This bracket joins a sealed wheel drive to a rover's side rail and carries the inner bearing of the driven axle. Forty a year, flooded with sea water and sand.

Datum: the rail's inner face, on the axle's centre; distances run inboard.

- Rail: M5 threads at ±34 mm along it, 14 mm deep.
- Two sprockets turn between 3.5 and 33.5 mm. Their chains leave both ways, 16.9 mm above and below centre, with links 9 mm high and 4 mm of sag.
- Bush: 15 mm outside, 10 mm long, with a 3 mm flange whose face lies at 34 mm.
- Drive: its face lies at 64 mm, with a pilot 25.9 mm across and 3.5 mm high, and M4 threads at ±19 mm along the rail.
- A coupling disc 20 mm across floats between 47.5 and 59.5 mm.

Loads: 270 N sideways on the bush, and 6.3 N m of drive torque. Room: 45 mm each way along the rail, 20 mm up and down. Between 39.5 and 41 mm the chain guard's inner wall passes under and beside the bracket, and leaves only 41 mm each way and 16 mm down.

The bracket has to bridge two sprockets and hold bush and drive in line, so it is milled in one piece from 6061.

The body is 80 × 30 × 27 mm. Two posts reach past the sprockets to the rail. They are only 10 mm high, so they pass between the upper and lower chain runs with 7.4 mm to spare, or 3.4 mm after sag. As plain cantilevers they would bear 135 N × 42 mm each, about 26 MPa with the screw hole and rounded corners taken off. The drive torque, shared by posts 68 mm apart, adds 93 N × 37 mm up or down, about 19 MPa. Together that stays under 50 MPa, and 6061-T6 yields at about 240.

M5 screws run through body and posts into the rail. Their heads are sunk 6 mm. Two M4 screws go the other way into the drive, from counterbores 4.5 mm deep that face the sprockets.

One 26 mm bore, 17 mm deep, locates the drive's pilot and houses the coupling disc with 3 mm around it. Beyond it the bore narrows to 15 mm for the bush. An 8 mm vertical hole through the coupling's space lets sand wash out.

The part in CadQuery (millimetres):

```python
"""Drive mount. x runs along the rail and z towards it. The rail's inner face is at z = 51, so a distance inboard from it is 51 - z."""

import cadquery as cq

LEAD_IN = 0.5
CLEAR = {2.5: 2.9, 3: 3.4, 4: 4.5, 5: 5.5, 6: 6.6}
AXLE_Y0 = 133
DISC_L = 12
DISC_GAP = 0.5
RAIL_Y = 180
BUSH_D = 15
BLOCK_L, BLOCK_H, BLOCK_Y, BLOCK_T = 80, 30, 129, 14
BLOCK_W, POST_X, POST_L, POST_H, BLOCK_SOCKET = RAIL_Y - BLOCK_Y, 34, 12, 10, 4
DRIVE_Y = 116
HEAD_PILOT_D = 26
MOUNT_SCREW_X = 19
DISC_Z = AXLE_Y0 - DRIVE_Y - DISC_GAP - DISC_L


def rounded_block(length, height, z0, z1):
    """A block from z0 to z1 with its upright edges rounded."""
    return (
        cq.Workplane("XY", origin=(0, 0, z0))
        .box(length, height, z1 - z0, centered=(True, True, False))
        .edges("|Z")
        .fillet(2)
    )


def axle_bridge(back, socket_d, post_heights, boss=0):
    """Bridges the sprockets and carries the inner bush; its back lies at z = back, and the boss stands on that. A low post stands between the two runs of a chain."""
    body = rounded_block(BLOCK_L, BLOCK_H, back, BLOCK_T)
    if boss:
        body = body.union(rounded_block(BLOCK_H, BLOCK_H, back - boss, back))
    for x, height in zip((-POST_X, POST_X), post_heights):
        body = body.union(rounded_block(POST_L, height, 0, BLOCK_W).translate((x, 0, 0)))

    # socket and bush bore, each with a lead-in at its mouth
    mouth = back - boss
    bore = (
        cq.Workplane("XZ")
        .polyline([
            (0, mouth),
            (socket_d / 2 + LEAD_IN, mouth),
            (socket_d / 2, mouth + LEAD_IN),
            (socket_d / 2, BLOCK_SOCKET),
            (BUSH_D / 2, BLOCK_SOCKET),
            (BUSH_D / 2, BLOCK_T - LEAD_IN),
            (BUSH_D / 2 + LEAD_IN, BLOCK_T),
            (0, BLOCK_T),
        ])
        .close()
        .revolve(360, (0, 0), (0, 1))
    )
    return (
        body.cut(bore)
        .copyWorkplane(cq.Workplane("XY", origin=(0, 0, BLOCK_W)))
        .rarray(2 * POST_X, 1, 2, 1)
        .hole(CLEAR[5])
    )


MOUNT_POSTS = (POST_H, POST_H)
MOUNT_BACK = DRIVE_Y - BLOCK_Y
MOUNT_COUNTERBORE, POST_COUNTERBORE = (8, 4.5), (9.5, 6)
MOUNT_DRAIN = (
    cq.Workplane("XZ", origin=(0, BLOCK_H / 2, DISC_Z + DISC_L / 2 + MOUNT_BACK))
    .circle(8 / 2)
    .extrude(BLOCK_H)
)

bridge = axle_bridge(MOUNT_BACK, HEAD_PILOT_D, MOUNT_POSTS)
post_counterbores = (
    cq.Workplane("XY", origin=(0, 0, MOUNT_BACK))
    .rarray(2 * POST_X, 1, 2, 1)
    .circle(POST_COUNTERBORE[0] / 2)
    .extrude(POST_COUNTERBORE[1])
)

result = (
    bridge.copyWorkplane(cq.Workplane("XY", origin=(0, 0, BLOCK_T)))
    .rarray(2 * MOUNT_SCREW_X, 1, 2, 1)
    .cboreHole(CLEAR[4], *MOUNT_COUNTERBORE)
    .cut(MOUNT_DRAIN)
    .cut(post_counterbores)
)
```
